The last gear of a robot vacuum's wheel drive sits on the wheel's steel axle, 4.96 mm across, and must turn it with up to 0.48 N m at a stall, at 88 rpm in normal running. Measure along the axle from the face of the inner bush; the outer bush begins at 12.2 mm, and nothing else holds the axle endways. The axle is knurled from 5.5 to 12 mm.

A nylon pinion with 12 teeth of module 0.8, profile shift +0.3, lies 15.2 mm away and spans 4.9 to 12.1 mm. On the same pin, from 1.9 to 4.9 mm, turns a larger wheel 22 mm across its tips. The housing leaves a radius of 11.4 mm round the axle. The room is closed against dust, and we need 100,000 gears a year.

At 15.2 mm from a 12-tooth pinion of module 0.8, the gear has 26 teeth. Their pitch radius is 10.4 mm, so a stall loads them with 0.48 / 0.0104 = 46 N. I use nearly all the free length, a face of 6.8 mm, which gives about 24 MPa, or 35 with the notch at the roots. Acetal bears that and pairs well with the nylon pinion.

A hub 5 mm long runs on toward the inner bush. With the teeth it makes 11.8 mm between bushes 12.2 mm apart, so the gear also keeps the axle in place, with 0.4 mm of play. The larger wheel comes within 4.2 mm of the axle's centre, so the hub is only 7.6 mm across at its end.

The gear is pressed on a 6.5 mm knurl through a 4.9 mm bore. The hub's own bore is wider and stays clear of the axle. A ring-shaped recess leaves a 2.4 mm web, so that the thick middle doesn't sink and pull the teeth out of round.

CAD program (FreeCAD, mm):

```python
"""Axle gear. z = 0 is the inner end of the teeth, 5.2 mm from the face of the inner bush; z runs toward the outer bush."""

import math
import FreeCAD as App
import Part
from FreeCAD import Vector

DRAFT = 1  # degrees
SHIFT, BACKLASH = 0.3, 0.08
STAGES = [(0.5, 44), (0.6, 36), (0.7, 30), (0.8, 26)]
LAYERS = [(3, 5.5), (5.8, 8.6), (8.9, 11.9), (12.2, 19)]  # faces of each stage's wheel, from the motor's face, which lies 7 mm before the face of the inner bush; the last bears a stall with 35 MPa
ROOT_ROUND = 0.5  # least height of the full round at the root of the teeth, in modules; here it reaches the base circle, 0.61 mm up
AXLE_D = 5
GEAR_HUB_Z = 7.2  # end of the hub, also from the motor's face
GEAR_SEAT = 6.5  # knurled length under the axle gear


def polar(r, angle):
    return Vector(r * math.cos(math.radians(angle)), r * math.sin(math.radians(angle)), 0)


def post(d, root, tip):
    """Round boss or pocket, d across at the tip and drafted toward the root."""
    height = abs(tip - root)
    wide = d / 2 + height * math.tan(math.radians(DRAFT))
    return Part.makeCone(wide, d / 2, height, Vector(0, 0, root), Vector(0, 0, math.copysign(1, tip - root)))


def gear_outline(module, teeth, shift):
    """Involute teeth of 20 degrees with round roots, one of them on +x."""
    pitch, pressure = module * teeth / 2, math.radians(20)
    base, root, tip = pitch * math.cos(pressure), pitch + module * (shift - 1.25), pitch + module * (shift + (0.9 if shift > 0 else 1))
    involute = lambda angle: math.tan(angle) - angle
    thick = (math.pi / 2 + 2 * shift * math.tan(pressure) - BACKLASH) / teeth + involute(pressure)
    half = lambda r: math.degrees(thick - involute(math.acos(min(base / r, 1))))
    start = max(base, root + ROOT_ROUND * module)
    radii = (start, 0.6 * start + 0.4 * tip, tip)
    edges = []
    for k in range(teeth):
        middle = 360 * k / teeth
        up, down = ([polar(r, middle + way * half(r)) for r in radii] for way in (-1, 1))
        floor = polar(root, middle + 180 / teeth)
        after = polar(start, middle + 360 / teeth - half(start))
        edges += [
            Part.Arc(*up).toShape(),
            Part.LineSegment(up[2], down[2]).toShape(),
            Part.Arc(down[2], down[1], down[0]).toShape(),
            Part.Arc(down[0], floor, after).toShape(),
        ]
    return Part.Face(Part.Wire(edges))


(z0, z1), hub = LAYERS[3], GEAR_HUB_Z
gear = gear_outline(*STAGES[3], -SHIFT).extrude(Vector(0, 0, z1 - z0))
gear = gear.fuse(post(7.6, 0, hub - z0)).removeSplitter()

# cored down to a web
depth = z1 - z0 - 2.4
narrowing = depth * math.tan(math.radians(DRAFT))
outer = Part.makeCone(6.9 - narrowing, 6.9, depth, Vector(0, 0, 2.4))
inner = Part.makeCone(4.4 + narrowing, 4.4, depth, Vector(0, 0, 2.4))
gear = gear.cut(outer.cut(inner))

gear = gear.cut(Part.makeCylinder((AXLE_D - 0.1) / 2, z1 - hub, Vector(0, 0, hub - z0)))
gear = gear.cut(post(AXLE_D + 0.1, hub - z0, z1 - z0 - GEAR_SEAT))

result = gear.removeSplitter()
Part.show(result)
```
